The head of a small wind turbine stands on a fixed spindle, and this part joins that spindle to the top of a steel pole. It stays on the pole for good.

- Spindle: flat flange 105 mm across, with four M12 threads, 12 mm deep, on an 80 mm circle.
- Screws: M12 × 20 with low heads, 18 mm across and 7 mm high, each on a lock washer 1 mm thick.
- A housing 77 mm across hangs 18 mm above the spindle's flange, so screws cannot be driven from above.
- Pole: mild steel pipe, 48 mm outside with a 4.5 mm wall, sawn square, on the same axis.
- Three leads, each 5.5 mm thick, pass down the middle.
- Storm load: 430 N from any side, 132 mm above the joint face, which is 57 N m there.
- The joint face also earths the head to the pole.
- Rain, frost and sun for years.
- 20,000 a year.

The pole never comes off, so I weld it on. S235 welds readily to a mild steel pipe. A forging with its bore already pierced needs little turning.

The pipe stands in a socket 48.6 mm wide and 6 mm deep, which centres it for welding. The 36 mm bore passes the leads and leaves a ledge over the whole pipe wall.

Screws can only come from below, through four 13.5 mm holes. Their heads sink into recesses 20 mm wide and 8 mm deep. On the 80 mm circle these leave 40 - 10 - 24 = 6 mm round the pipe, enough for a fillet weld with a 4.5 mm leg; a 75 mm circle would leave 3.5.

At the weld the storm gives 430 × 0.147 = 63 N m. Over a 3.2 mm throat that is 63,000 / (π × 24² × 3.2) = 11 MPa.

The 15 mm thickness leaves 7 mm under the heads. The joint face stays unpainted, for the earth.

CAD program (CadQuery, mm):

```python
"""Tower flange. Z runs up from its underside, where the pole enters; the joint face is at z = 15."""

import cadquery as cq

FIRST_SCREW = 45  # the screws stand astride the centre lines
EDGE = 0.5  # chamfer on turned edges
TOOL_R = 0.4  # what a finishing tool leaves in a corner
FLANGE_D = 105
FLANGE_PCD = 80
FLANGE_SCREWS = 4
FLANGE_HOLE = 13.5
TOWER_FLANGE_T = 15
FLANGE_SINK_D, FLANGE_SINK = 20, 8  # DIN 974-1; the screw heads lie flush underneath
SOCKET_D, SOCKET_DEPTH, TOWER_BORE = 48.6, 6, 36

socket = (
    cq.Workplane("XY")
    .circle(SOCKET_D / 2)
    .extrude(SOCKET_DEPTH)
    .faces(">Z")
    .edges()
    .fillet(TOOL_R)
)

result = (
    cq.Workplane("XY")
    .circle(FLANGE_D / 2)
    .circle(TOWER_BORE / 2)
    .extrude(TOWER_FLANGE_T)
    .edges("%CIRCLE")
    .chamfer(EDGE)
    .cut(socket)
    .faces("<Z")
    .workplane(origin=(0, 0, 0))
    .polarArray(FLANGE_PCD / 2, FIRST_SCREW, 360, FLANGE_SCREWS)
    .cboreHole(FLANGE_HOLE, FLANGE_SINK_D, FLANGE_SINK)
)
```
